- A drone's wing has an upper and a lower skin that meet along the leading edge. This part backs that seam from inside and lines the skins up while the glue cures.
- It covers the stretch between two ribs, 405.5 and 776.5 from the aircraft's centre, on the right wing.
- The leading edge sweeps back 8° there, and the chord shrinks from 242 to 206.
- Skins: formed plastic, 1 mm thick, 0.16 apart at the seam.
- A bead of paste runs inside the seam, right behind the edge.
- A foam core begins 12.5 behind the leading edge.
- Loads: light air pressure, and knocks from twigs and hands.
- One per aircraft, 40 a year.

The strip has to touch both skins all along a section that tapers and sweeps, so a bent or extruded profile would fit at one place only. I sinter it from PA12 powder.

It is a channel 0.9 mm thick, open aft, whose two legs follow the inside of the skins. It is 370 mm long, with 0.5 mm of room at each rib. Being thin, it gives a little where a formed skin comes out uneven.

Its front is flat and stands 2 mm behind the leading edge, which leaves space for the bead of paste. From there the legs run back to 12 mm behind the edge, so each skin gets about 10 mm of glued lap, and the strip ends just short of the foam. The legs lie some 0.17 mm under the skins, enough for a film of glue and close enough to hold the two edges level.

The model, in build123d:

```python
"""Right middle nose strip."""

import math
from functools import cache
from build123d import *

WING_WALL = 1.0
NYLON_THIN = 0.9
SEAM = 0.16  # bond line between two shells
WING_BOND = 0.12
STRIP_BOND = 0.05
NOSE_LAP = 12
ROOT_X = 118
TIP_X = 1150
ROOT_EDGES, TIP_EDGES = (-108, 162), (38, 208)  # y of the leading and the trailing edge
UPPER = [(0, 0), (0, 0.05), (0.12, 0.115), (0.42, 0.14), (0.72, 0.07), (1, 0)]  # poles of the section, in chords
LOWER = [(0, 0), (0, -0.04), (0.1, -0.045), (0.4, -0.036), (0.72, -0.022), (1, 0)]
EDGE = 0.9  # thickness of a printed trailing edge
AILERON_X = 780
BOOM_X = 390
BOOM_RIB_W = 31
CUT, KEEP = Mode.SUBTRACT, Mode.INTERSECT


def row_at(rows, x):
    a, b = next(((a, b) for a, b in zip(rows, rows[1:]) if x <= b[0]), rows[-2:])
    return [u + (v - u) * (x - a[0]) / (b[0] - a[0]) for u, v in zip(a, b)]


def foil_point(poles, t, nose, tail, inset=0.0, swell=1.0, edge=0.0):
    """y and z on one side of an aerofoil, so far under its skin."""
    side = math.copysign(1, poles[1][1])
    net = [(nose + u * (tail - nose), v * swell * (tail - nose) + side * edge / 2 * (u == 1)) for u, v in poles]
    mix = lambda pts: [sum(math.comb(len(pts) - 1, i) * t ** i * (1 - t) ** (len(pts) - 1 - i) * p[c] for i, p in enumerate(pts)) for c in (0, 1)]
    (y, z), (dy, dz) = mix(net), mix([(b[0] - a[0], b[1] - a[1]) for a, b in zip(net, net[1:])])
    step = side * inset / math.hypot(dy, dz)
    return y + step * dz, z - step * dy


def foil_side(x, poles, nose, tail, inset=0.0, swell=1.0, edge=0.0, upto=1.0, z=0.0):
    ts = [k / 16 for k in range(17)]
    points = [foil_point(poles, t * upto, nose, tail, inset, swell, edge) for t in ts]
    return Edge.make_spline([Vector(x, y, z + h) for y, h in points], parameters=ts)


def foil(x, nose, tail, z=0.0, over=1.0, under=1.0, inset=0.0, upto=1.0, sides=(UPPER, LOWER), edge=EDGE):
    """A whole aerofoil across x; upto ends it short of the trailing edge."""
    top, bottom = (foil_side(x, poles, nose, tail, inset, swell, edge, upto, z) for poles, swell in zip(sides, (over, under)))
    return Wire([top, Edge.make_line(top @ 1, bottom @ 1), bottom])


def wing_edges(x):
    return row_at([(ROOT_X, *ROOT_EDGES), (TIP_X, *TIP_EDGES)], x)[1:]


RIB_INSET = WING_WALL + WING_BOND - SEAM / 2


def wing_room(x0, x1, more=0.0, upto=0.88):
    """What fits between the wing's skins."""
    return Solid.make_loft([foil(x, *wing_edges(x), inset=RIB_INSET + more, upto=upto, edge=0) for x in (x0, x1)], True)


NOSE_FLAT = 2  # behind the leading edge; the strip's flat leaves room for the seam's bead of paste


def behind_nose(x0, x1, depth):
    """All that lies so far aft of the leading edge."""
    outline = [*((x, wing_edges(x)[0] + depth, -50) for x in (x0 - 1, x1 + 1)), (x1 + 1, 300, -50), (x0 - 1, 300, -50)]
    return Solid.extrude(Face(Wire.make_polygon(outline)), (0, 0, 100))


def nose_strip(x0, x1):
    """Laps the seam of the leading edge from one printed rib to the next, and lines the two skins up."""
    with BuildPart() as strip:
        add(wing_room(x0 + 0.5, x1 - 0.5, STRIP_BOND))
        add(behind_nose(x0, x1, NOSE_FLAT), mode=KEEP)
        add([wing_room(x0, x1, STRIP_BOND + NYLON_THIN) & behind_nose(x0, x1, NOSE_FLAT + NYLON_THIN), behind_nose(x0, x1, NOSE_LAP)], mode=CUT)
    return strip.part


@cache
def make_left_middle_nose_strip():
    return nose_strip(BOOM_X + BOOM_RIB_W / 2, AILERON_X - 3.5)


part = make_left_middle_nose_strip()

with BuildPart() as right:
    add(part.mirror(Plane.YZ))

result = right.part
```
